On each side of a luggage trolley, a low rail carries the front castor and a frame above carries the deck. Your part ties the two together. Dimensions are from the trolley's middle, x forwards, with heights above the floor while the trolley is held 35 mm up.

Rail and frame are steel tubes of 25, one above the other, with their axes at z = 173.5 and 445.5. Both run back to an upright post at x = -415. The castor is at x = 345 and pushes up with as much as 690 N, its rating. Meet the rail at x = 45 and the frame between x = 260 and 330, so that the deck's front is propped. A flat web will join your part to the frame and the post, whatever its line. The trolley is welded in a jig, and knocks are normal. We make 120 a year.

Taken about the rear post, the castor's 690 N put 690 x 760 / 460 = 1,140 N on the strut. A steel tube of 25 x 2 has 144 mm2 of section, so its upright part sees 8 MPa in compression; from the bend on, the web helps to carry the force into the frame. Bending asks far more of it. The castor stands 300 ahead of the strut, so its 690 N put 207 N m on the welded joint with the rail, and the strut shares this with the rail behind it. If the strut took it all, its section modulus of 770 mm3 would give 269 MPa, or 277 MPa with the compression. The tube therefore has to be S355, which yields at 355 MPa. The size matches the neighbouring tubes, and even then leaves a factor of 1.28 for knocks.

The strut is one tube with one bend. It rises straight from the rail, turns forwards on a radius of 50, and climbs at 20 degrees until its axis ends in the frame at x = 322. One bent tube saves the joint that an upright and a separate brace would need.

Both ends are notched to 25 mm, so they saddle the round tubes. At the top, the shallow angle makes this notch long, which gives the weld plenty of length. About 8 mm of the square-cut tip stays below the frame, and has to be welded shut.

The part in build123d (millimetres):

```python
"""Strut."""

import math
from build123d import *

LIFT_OFF = 35
LID_TOP = 430
PAD = (50, 100, 3)
TUBE_D, TUBE_T, NOTCH_EAR = 25, 2, 9
FRONT_X = 425
FRAME_BEND = 50
FRAME_Z = LID_TOP + PAD[2] + TUBE_D / 2
CART_CASTOR_H = 120
CASTOR_PLATE = (62, 76, 6)
CASTOR_PLATE_Z = LIFT_OFF + CART_CASTOR_H
POST_Z = CASTOR_PLATE_Z + CASTOR_PLATE[2]
RAIL_Z = POST_Z + TUBE_D / 2
STRUT_X, STRUT_KNEE, STRUT_RISE, STRUT_END = 45, 336, 20, 322


def discs(points, d, plane=Plane.XY):
    with BuildSketch(plane) as sketch:
        with Locations(*points):
            Circle(d / 2)
    return sketch.sketch


def holes(points, d, depth, plane=Plane.XY):
    """Holes from the plane along its normal."""
    extrude(discs(points, d, plane), amount=depth, dir=plane.z_dir, mode=Mode.SUBTRACT)


def tube_along(points, bend, d=TUBE_D, wall=TUBE_T):
    with BuildPart() as tube:
        with BuildLine() as path:
            FilletPolyline(*points, radius=bend) if len(points) > 2 else Line(*points)
        with BuildSketch(Plane(points[0], z_dir=Vector(points[1]) - Vector(points[0]))):
            Circle(d / 2)
            if wall:
                Circle(d / 2 - wall, mode=Mode.SUBTRACT)
        sweep(path=path.line)
    return tube.part


STRUT_PATH = [(STRUT_X, 0, RAIL_Z + NOTCH_EAR), (STRUT_X, 0, STRUT_KNEE), (STRUT_END, 0, STRUT_KNEE + (STRUT_END - STRUT_X) * math.tan(math.radians(STRUT_RISE)))]

with BuildPart() as strut:
    add(tube_along(STRUT_PATH, FRAME_BEND))
    holes([(0, RAIL_Z), (0, FRAME_Z)], TUBE_D, FRONT_X, Plane.YZ)  # notched for rail and frame

result = strut.part
```
